Please design the plate on which a wagon's front end rests and swivels. It is welded on top of the axle's box and turns with it. A plastic pad, cut to your outline, lies on it and slides under the fixed part above.

From the swivel axis:
- the box below is 190 mm across the wagon, caps included, and 76 mm along it;
- an M16 bolt passes on the axis; a 25 mm sleeve stands on your top face, and a tube with a 17 mm bore meets your underside, so the bolt clamps you between them;
- two 20 mm steering-stop pins are welded in, 65 mm to the left and right.

Loads: 1,320 N down with 450 N m of sideways tilt; 3.7 kN sideways on each pin. The fixed part gives the pad 190 x 127 mm at most. Wet, -30 to 40 °C. 200 plates a year.

Tilt sets the length. The load acts 450 / 1.32 = 340 mm off the axis, so the plate presses at one end while the bolt holds it down. At 190 mm long, the pressure centres about 80 mm out and the bolt pulls 1,320 x (340 - 80) / 80 = 4.3 kN, which is easy for an M16. A shorter plate raises that pull. The length also ends flush with the box.

The width is 100 mm. It overhangs the box by 12 mm at front and back, which leaves a ledge for the weld. The pad's end then sees about 2 MPa.

The plate is 6 mm 5052, which welds well and resists slush. The bolt's hole is 17 mm, as in the tube below. The pins' holes are 20.3 mm, so the pins drop in and are located for welding. Corners have a 10 mm radius. It is flat and laser-cut in one go; only the pin holes' countersinks are drilled afterwards.

Plain holes would leave the pins' welds no room: the pad lies flat on the top face and the box covers both holes from below, so a bead on either side would stand in the way, and one ground off a square edge would leave little to hold 3.7 kN. So each pin's hole has a 4 mm x 45° countersink on the underside, 28.3 mm across at its mouth; the pins are welded there and ground flush before the plate goes on the box. Only 2 mm of straight hole is left to guide each pin, so a jig holds them upright for welding.

CAD program (CadQuery, mm):

```python
"""Lower steering plate."""

import cadquery as cq

CLEAR = {3: 3.2, 4: 4.5, 5: 5.5, 6: 6.6, 8: 9, 16: 17}
PLATE_L = 190
PLATE_W = 100
PLATE_T = 6
PLATE_R = 10
KING_D = 16
STOP_D = 20
STOP_R = 65
STOP_SINK = 4  # depth of the 45-degree countersinks for the pins' welds
middle_hole = CLEAR[KING_D]
stop_hole = STOP_D + 0.3
sink_r = stop_hole / 2 + STOP_SINK
thickness = PLATE_T

plate = (
    cq.Workplane("XY")
    .box(PLATE_L, PLATE_W, thickness, centered=(True, True, False))
    .edges("|Z")
    .fillet(PLATE_R)
    .faces(">Z")
    .workplane(origin=(0, 0, 0))
    .hole(middle_hole)
    .faces("<Z")  # on the underside; the welds are ground flush
    .workplane(origin=(0, 0, 0))
    .pushPoints([(-STOP_R, 0), (STOP_R, 0)])
    .cskHole(stop_hole, 2 * sink_r, 90)
)

result = plate
```
